Joists of 40 x 40 x 3 mm tube tie the two chain beams of a pallet conveyor together, and this piece joins a joist's end to the flat side of a beam. Two M8 bolts, 70 mm apart and 4 mm above the tube's centre, come through the beam. If the vehicle runs into its end stops the joist pulls with 2.4 kN; 360 pieces a year are needed, for indoor use.

A flat end plate, welded to the tube and bolted to the beam, is the least work. It is laser-cut from S235.

The pull bends the plate between the tube's wall and each bolt, a lever of 15 mm. At 1.2 kN a side that is 18 N m, and a section 52 mm high and 6 mm thick carries it at about 58 MPa.

The height of 52 mm leaves 6 mm above and below the tube for the weld. The length of 100 mm leaves 15 mm beyond each bolt's centre. The bolt holes are 9 mm and sit 4 mm above the middle, to match the beam. A third 9 mm hole in the centre opens into the tube, because a tube closed at both ends would trap hot gas while it is being welded.

The model, in CadQuery:

```python
"""Joist plate. Ends a joist."""

import cadquery as cq

CLEAR = {4: 4.5, 5: 5.5, 6: 6.6, 8: 9, 10: 11, 12: 13.5, 16: 17.5, 20: 22}  # clearance holes, ISO 273 medium
SIDES = (-1, 1)
DECK_Z = 730
CHAIN_ROLLER = 12.07
CHAIN_H = 16
JOIST = 40
JOIST_PLATE = (100, 52, 6)
JOIST_PITCH = 70
BEARER_H = 30
STRIP_T = 12
RIB_H = 5
STRIP_Z = DECK_Z - (CHAIN_H + CHAIN_ROLLER) / 2 - RIB_H - STRIP_T
COVER_TOP = 700

BEARER_Z = STRIP_Z - BEARER_H / 2
JOIST_Z = COVER_TOP - JOIST / 2

w, h, t = JOIST_PLATE
plate = (
    cq.Workplane("XZ")
    .rect(w, h)
    .extrude(t)
    .edges("|Y")
    .fillet(5)
)
holes = (
    cq.Workplane("XZ")
    .pushPoints([(s * JOIST_PITCH / 2, BEARER_Z - JOIST_Z) for s in SIDES])
    .circle(CLEAR[8] / 2)
    .extrude(t)
)
vent = cq.Workplane("XZ").circle(CLEAR[8] / 2).extrude(t)  # vent for welding

result = plate.cut(holes).cut(vent)
```
